We need the lid of a gel-filled power module. Datum: sink face centre, z up, mm.
- Case rim at z 32.5: body 50 × 69, with 26 wide necks to y −48.5 and 46.5, their roots rounded to radius 6 round the bays of the fixing screws. Rebate 1.1 in from the outside, 1.5 deep.
- Two copper strips, 18 × 2, stand at (19.5, −17.5) and (−19.5, 17.5) as the lid comes down. They are then folded inward to busbar faces at z 50, undersides z 48.
- Under each face, at (0, ±17.5), an M8 nut, 13 across flats × 6.8. 9 Nm; screw reach 13.
- Clamp screw heads reach z 31.9.
- A 19 wide live strap, top z 30, leaves under the front wall and must be sealed and held down. Its bed in the case is 19.4 wide and open up to the rim.
- Two 2.8 × 0.8 tabs at x 3.35 and 8.85, y 41.8, tops z 44, 8.5 free; shoulders reach z 33.7; 40 N pull. Keyed plug opening 10.6 × 6.4.

Gel goes in after closing. V-0, 20,000 yearly.

The lid insulates, holds two nuts and guides a plug, so I mould it in PBT-GF30 V0 with 2.2 mm side walls and a lip for the rebate.

Slots of 3.2 × 18.6 mm let the straight strips through. Beside each slot a ridge rises to z 48, and the strip is folded over it. The hexagonal pockets are 13.4 mm across flats with a lead-in. A closed well below each one ends 15 mm under the busbar face and keeps the screw off the clamp.

Two 3.5 mm filling holes lie where the folded pads will cover them.

The socket floor is at z 35.5, which leaves 8.5 mm of tab. Its underside is 0.3 mm above the tab shoulders, so it traps them. Funnelled slots find the tabs as the lid comes down. A matching second socket is blanked off.

At the front an apron reaches down to the live strap. Its back seals against the gel and three pips hold the strap down.

CAD program (FreeCAD, mm):

```python
"""Cover."""

import math

import FreeCAD as App
import Part
from FreeCAD import Vector

STACK_Y = 17.5
STRAP_TOP, TONGUE_TOP = 50, 30
STRAP_T = 2
PAD_W = 18
TONGUE_W = 19
POCKET_AF, POCKET_DEPTH, POCKET_LEAD = 13.4, 7.2, 0.9
WELL_D, SCREW_ROOM = 9, 15  # takes 14.5 of screw under the busbar face
WALL, THIN_WALL, DRAFT, RIB_DRAFT, EDGE_R = 2, 1.5, 1, 0.5, 0.5
BODY_W, BODY_L, NECK_W, BAY_R, CORNER_R = 50, 69, 26, 6, 1
FRONT = -48.5
REAR = 46.5
SEAM = 32.5
PLAY = 0.2
RIM, LIP_H, GLUE_GAP, COVER_WALL = 1.1, 1.5, 0.25, 2.2  # stepped seam
COVER_TOP, BEVEL, APRON_GAP = 47, 2.5, 0.5
PIP_W, PIP_PITCH = 0.6, 5
FILL_X, FILL_D = 12, 3.5  # under the pads
SLOT_X, SLOT_W, SLOT_L = 19.2, 3.2, 18.6
RIDGE_X, RIDGE_W = 15.6, 1.6
SOCKET_TOP, SOCKET_X, SOCKET_Y, SOCKET_W, SOCKET_L = 43.5, 6.1, 41.8, 10.6, 6.4
BLANK_DEPTH, KEY_X, KEY = 6.5, 8.6, 1.5
TAB_W, TAB_T, TAB_TOP, TAB_PITCH = 2.8, 0.8, 44, 5.5
TAB_FREE = 8.5
FUNNEL = 15
SOCKET_FLOOR = TAB_TOP - TAB_FREE
SOCKET_UNDER = SOCKET_FLOOR - THIN_WALL
THYRISTOR = App.Placement(Vector(0, -STACK_Y, 0), App.Rotation())
DIODE = App.Placement(Vector(0, STACK_Y, 0), App.Rotation(Vector(0, 0, 1), 180))
STACKS = [THYRISTOR, DIODE]
TAB_XS = [SOCKET_X - TAB_PITCH / 2, SOCKET_X + TAB_PITCH / 2]


def outline(corners, z, inset=0):
    """Wire through counter-clockwise corners (x, y, radius), moved in by inset.

    Only square corners can have a radius.
    """
    points = [Vector(x, y, z) for x, y, _ in corners]
    bends = []
    for i, (_, _, radius) in enumerate(corners):
        before = (points[i] - points[i - 1]).normalize()
        after = (points[(i + 1) % len(points)] - points[i]).normalize()
        inward = Vector(-before.y - after.y, before.x + after.x, 0) * (1 / (1 + before.dot(after)))
        p = points[i] + inward * inset
        if radius:
            turn = 1 if before.cross(after).z > 0 else -1
            r = radius - turn * inset
            centre = p + inward * (turn * r)
            middle = centre + (p - centre).normalize() * r
            bends.append((p - before * r, middle, p + after * r))
        else:
            bends.append((p, None, p))
    edges = []
    for i, (start, middle, end) in enumerate(bends):
        if middle is not None:
            edges.append(Part.Arc(start, middle, end).toShape())
        edges.append(Part.makeLine(end, bends[(i + 1) % len(bends)][0]))
    return Part.Wire(edges)


def prism(corners, z, height):
    return Part.Face(outline(corners, z)).extrude(Vector(0, 0, height))


def tapered(corners, z, height, taper):
    """Prism with draft, up or down from z."""
    inset = abs(height) * math.tan(math.radians(taper))
    return Part.makeLoft([outline(corners, z), outline(corners, z + height, inset)], True, True)


def tapered_round(radius, top, depth, taper):
    end = radius - depth * math.tan(math.radians(taper))
    return Part.makeCone(radius, end, depth, Vector(0, 0, top), Vector(0, 0, -1))


def rectangle(x, y, width, length, radius=0):
    w, l = width / 2, length / 2
    return [(x - w, y - l, radius), (x + w, y - l, radius), (x + w, y + l, radius), (x - w, y + l, radius)]


def hexagon(apothem):
    r = apothem / math.cos(math.radians(30))
    angles = [math.radians(30 + 60 * i) for i in range(6)]
    return [(r * math.cos(a), r * math.sin(a), 0) for a in angles]


def both_sides(half):
    return half + [(-x, y, r) for x, y, r in reversed(half)]


def case_plan(inset, rear=BODY_L / 2):
    """Outline of the case: a body with necks between the bays of the fixing screws."""
    x, y, neck = BODY_W / 2 - inset, BODY_L / 2 - inset, NECK_W / 2 - inset
    half = [(neck, FRONT + inset, 0), (neck, -y, BAY_R + inset), (x, -y, 0), (x, y, 0)]
    if rear > BODY_L / 2:
        half += [(neck, y, BAY_R + inset), (neck, rear - inset, 0)]
    return both_sides(half)


def rear_plan(inset):
    """Outline of the rear neck, with its root inside the body."""
    x, y, neck = BODY_W / 2 - BEVEL - inset, BODY_L / 2 - inset, NECK_W / 2 - inset
    return both_sides([(x, 0, 0), (x, y, 0), (neck, y, BAY_R + inset), (neck, REAR - inset, 0)])


def at_stacks(shape):
    return [shape.transformed(stack.toMatrix()) for stack in STACKS]


def nut_pocket(top, busbar):
    """Room for a captive nut, and the closed well for the screw's tip."""
    room = tapered(hexagon(POCKET_AF / 2), top, -POCKET_DEPTH, RIB_DRAFT)
    well = tapered_round(WELL_D / 2, top, top - busbar + SCREW_ROOM, RIB_DRAFT)
    return room.fuse(well).removeSplitter()


def nut_boss(top, busbar):
    # The walls round a nut pocket and its well
    boss = tapered(hexagon(POCKET_AF / 2 + WALL), top - WALL, -POCKET_DEPTH, DRAFT)
    well = tapered_round(WELL_D / 2 + WALL, top, top - busbar + SCREW_ROOM + THIN_WALL, DRAFT)
    return boss.fuse(well).removeSplitter()


def cover_hollow():
    # The room inside the cover, which steps down under the control sockets
    inset = PLAY + COVER_WALL
    ceiling = COVER_TOP - WALL
    room = tapered(case_plan(inset), SEAM, ceiling - SEAM, DRAFT)
    room = room.makeChamfer(BEVEL / 2, [e for e in room.Edges if e.CenterOfMass.z > ceiling - 0.01])
    room = room.fuse(tapered(rear_plan(inset), SEAM, SOCKET_TOP - WALL - SEAM, DRAFT)).removeSplitter()
    step_y = SOCKET_Y - SOCKET_L / 2 - WALL - PLAY
    step = rectangle(0, step_y + NECK_W / 2, BODY_W, NECK_W)
    room = room.cut(tapered(step, SOCKET_TOP, SOCKET_UNDER - SOCKET_TOP, DRAFT))
    blank = rectangle(-SOCKET_X, SOCKET_Y - COVER_WALL / 2, SOCKET_W - WALL, SOCKET_L - PLAY, CORNER_R)
    blank_room = tapered(blank, SOCKET_UNDER, SOCKET_TOP - BLANK_DEPTH - SOCKET_FLOOR, DRAFT)
    return room.fuse(blank_room).removeSplitter()


cover = tapered(case_plan(PLAY), SEAM, COVER_TOP - SEAM, DRAFT)
cover = cover.makeChamfer(BEVEL, [e for e in cover.Edges if e.CenterOfMass.z > COVER_TOP - 0.01])
# All edges above the seam, but for the smooth ones at the ends of the bays
sharp = [
    e
    for e in cover.Edges
    if e.CenterOfMass.z > SEAM + 1
    and abs(abs(e.CenterOfMass.x) - NECK_W / 2 - BAY_R) > 0.01
    and abs(e.CenterOfMass.y + BODY_L / 2 + BAY_R) > 0.01
]
cover = cover.makeFillet(EDGE_R, sharp)
cover = cover.fuse(tapered(rear_plan(PLAY), SEAM, SOCKET_TOP - SEAM, DRAFT)).removeSplitter()
cover = cover.cut(cover_hollow())

# Lip in the housing's rebate
lip = prism(case_plan(RIM + GLUE_GAP, REAR), SEAM, GLUE_GAP - LIP_H)
lip = lip.cut(prism(case_plan(PLAY + COVER_WALL, REAR), SEAM, GLUE_GAP - LIP_H))

# Apron over the live strap: its back is sealed into the strap's bed to dam the gel, and its pips hold the strap down
apron_z = TONGUE_TOP + APRON_GAP
apron = Part.makeBox(PAD_W, COVER_WALL, SEAM - apron_z, Vector(-PAD_W / 2, FRONT + PLAY, apron_z))
back_z = TONGUE_TOP + PLAY
back = Part.makeBox(
    TONGUE_W, PLAY + COVER_WALL - RIM, SEAM - back_z, Vector(-TONGUE_W / 2, FRONT + RIM, back_z)
)
pips = [
    Part.makeBox(PIP_W, COVER_WALL, APRON_GAP, Vector(x - PIP_W / 2, FRONT + PLAY, TONGUE_TOP))
    for x in (-PIP_PITCH, 0, PIP_PITCH)
]
cover = cover.multiFuse([lip, apron, back] + pips).removeSplitter()

# Nut pockets with a lead-in
cover = cover.multiFuse(at_stacks(nut_boss(COVER_TOP, STRAP_TOP))).removeSplitter()
cover = cover.cut(at_stacks(nut_pocket(COVER_TOP, STRAP_TOP))).removeSplitter()
mouths = [
    e
    for e in cover.Edges
    if e.CenterOfMass.z > COVER_TOP - 0.01
    and math.hypot(e.CenterOfMass.x, abs(e.CenterOfMass.y) - STACK_Y) < POCKET_AF / 2 + 0.01
]
cover = cover.makeChamfer(POCKET_LEAD, mouths)

# Strap slots, filling holes for the gel, and the ridges that the straps are folded over
slot = Part.makeBox(SLOT_W, SLOT_L, WALL, Vector(SLOT_X - SLOT_W / 2, -SLOT_L / 2, COVER_TOP - WALL))
filling = Part.makeCylinder(FILL_D / 2, WALL, Vector(FILL_X, 0, COVER_TOP - WALL))
cover = cover.cut(at_stacks(slot) + at_stacks(filling))
ridge_top = STRAP_TOP - STRAP_T
ridge = Part.makeBox(
    RIDGE_W, SLOT_L, ridge_top - COVER_TOP, Vector(RIDGE_X - RIDGE_W / 2, -SLOT_L / 2, COVER_TOP)
)
ridge = ridge.makeFillet(
    EDGE_R, [e for e in ridge.Edges if e.CenterOfMass.z > ridge_top - 0.01 and e.Length > RIDGE_W + 0.01]
)
cover = cover.multiFuse(at_stacks(ridge)).removeSplitter()

# Control sockets with a key notch; the unused one is blanked off
for side, floor in (1, SOCKET_FLOOR), (-1, SOCKET_TOP - BLANK_DEPTH):
    socket = rectangle(side * SOCKET_X, SOCKET_Y, SOCKET_W, SOCKET_L)
    key_x, key_y, key_r = side * KEY_X, SOCKET_Y - SOCKET_L / 2, KEY / math.sqrt(2)
    socket[1:1] = [(key_x - key_r, key_y, 0), (key_x, key_y - key_r, 0), (key_x + key_r, key_y, 0)]
    cover = cover.cut(tapered(socket, SOCKET_TOP, floor - SOCKET_TOP, DRAFT))

# Slots that funnel the tabs in as the cover comes down
for x in TAB_XS:
    tab_slot = rectangle(x, SOCKET_Y, TAB_T + 2 * PLAY, TAB_W + 2 * PLAY)
    cover = cover.cut(tapered(tab_slot, SOCKET_FLOOR, -THIN_WALL, -FUNNEL))

result = cover.removeSplitter()
Part.show(result)
```
